Where a robot's harness enters and leaves its steel waist tube, the leads rub on the mouth each time the robot swings, by up to 165° either way. We need a lining for that mouth. Both ends of the tube take the same piece, so 400 a year.

Datum: the tube's end face, 80 mm outside. The mouth is bored 69 mm, 13 mm deep, with a 1 mm chamfer; beyond it the tube narrows to 68 mm. Ten leads and hoses of 6 to 13 mm lie within 52 mm. At the upper end a housing with an 84 mm hole turns round the tube. The liner must stay in without glue or screws, in 5 to 40 °C, with traces of grease about.

Soft cable jackets against a steel edge need a smooth, slippery lip. Acetal slides dry, shrugs off grease and turns cleanly from tube. At 400 a year a mould would not pay.

The shank is 12 mm long and larger than its 69 mm seat, to hold by its own spring. An excess of 0.09 mm would fail in the cold: from 20 down to 5 °C acetal shrinks 0.10 mm more than steel over 69 mm, so the liner would come loose and the lower one could drop out. So the shank is 69.6 mm, 0.6 mm over its seat, and goes in under an arbor press. At 40 °C that grip is 0.74 mm; if half of it creeps away and the tube then cools to 5 °C, which takes 0.24 mm, 0.13 mm is left. The press closes the 62 mm bore to about 61.4 mm, which leaves 4.7 mm round the bundle. A flange of 78 × 4 stops it at the tube's end and stays inside the tube's 80 mm, clear of the turning housing.

The bore is 62 mm. Once the liner is pressed in, that stands 3.3 mm proud of the tube's own bore, so the leads touch plastic and not the steel behind it, and still leaves 4.7 mm round the bundle for twisting. The shank's wall is 3.8 mm.

A 4 mm radius rounds the mouth, the full height of the flange, where the leads bend over it. Inside, a taper 3 mm long opens the far end for plugs that are drawn through. Opened only to 65 mm, it would be pressed to 64.4 mm and leave a square step of 1.8 mm inside the tube's 68 mm, where a plug can catch. So it is turned to 68.6 mm, which the press closes to 68 mm. The outer edges are broken by only 0.3 mm, which leaves the thin end a land of 0.2 mm.

CAD program (build123d, mm):

```python
"""Tube liner."""

from build123d import *

EDGE = 0.5
LINER_PRESS = 0.6  # acetal shrinks more than steel, and creeps: this still holds in the cold
TUBE_BORE = 68  # the liner's taper ends flush with it, once the shank is pressed in
LINER_SEAT, LINER_FLANGE, LINER_BORE, LINER_ROUND = (69, 12), (78, 4), 62, 4  # acetal, in both mouths of the tube


def turned(*profile):
    """A body of revolution about z from corners (radius, z), or (radius, z, fillet)."""
    with BuildPart() as body:
        with BuildSketch(Plane.XZ) as section:
            corners = [p[:2] for p in profile]
            anticlockwise = sum(a[0] * b[1] - a[1] * b[0] for a, b in zip(corners, corners[1:] + corners[:1])) > 0
            Polygon(*(corners if anticlockwise else corners[::-1]), align=None)
            for r, z, size in [p for p in profile if len(p) > 2]:
                fillet(section.vertices().sort_by_distance((r, z, 0))[0], size)
        revolve(axis=Axis.Z)
    return body.part


def broken(*profile, size=EDGE):
    """The profile with each of its outer corners chamfered."""
    result = []
    for before, corner, after in zip(profile[-1:] + profile[:-1], profile, profile[1:] + profile[:1]):
        a, b = (Vector(*p) - Vector(*corner) for p in (before, after))
        outer = corner[0] > 0 and b.cross(a).Z > 0.9 * a.length * b.length and min(a.length, b.length) > 2 * size
        result += [tuple(round(v, 3) for v in tuple(Vector(*corner) + way.normalized() * size)[:2]) for way in (a, b)] if outer else [corner]
    return result


def stepped(start, *steps, bore=0, size=EDGE):
    """A profile from z = start through steps of (diameter, z at which it ends)."""
    profile, z = [(bore / 2, start)], start
    for d, end in steps:
        ramp = 0 < abs(d / 2 - profile[-1][0]) < EDGE  # from a slip fit to a tight one
        profile += [(d / 2, z + ramp), (d / 2, end)]
        z = end
    return broken(*profile, (bore / 2, z), size=size)


LINER_PROFILE = [*stepped(-LINER_SEAT[1], (LINER_SEAT[0] + LINER_PRESS, 0), LINER_FLANGE, size=0.3)[1:-1], (LINER_BORE / 2, LINER_FLANGE[1], LINER_ROUND), (LINER_BORE / 2, 3 - LINER_SEAT[1]), ((TUBE_BORE + LINER_PRESS) / 2, -LINER_SEAT[1])]

result = turned(*LINER_PROFILE)
```
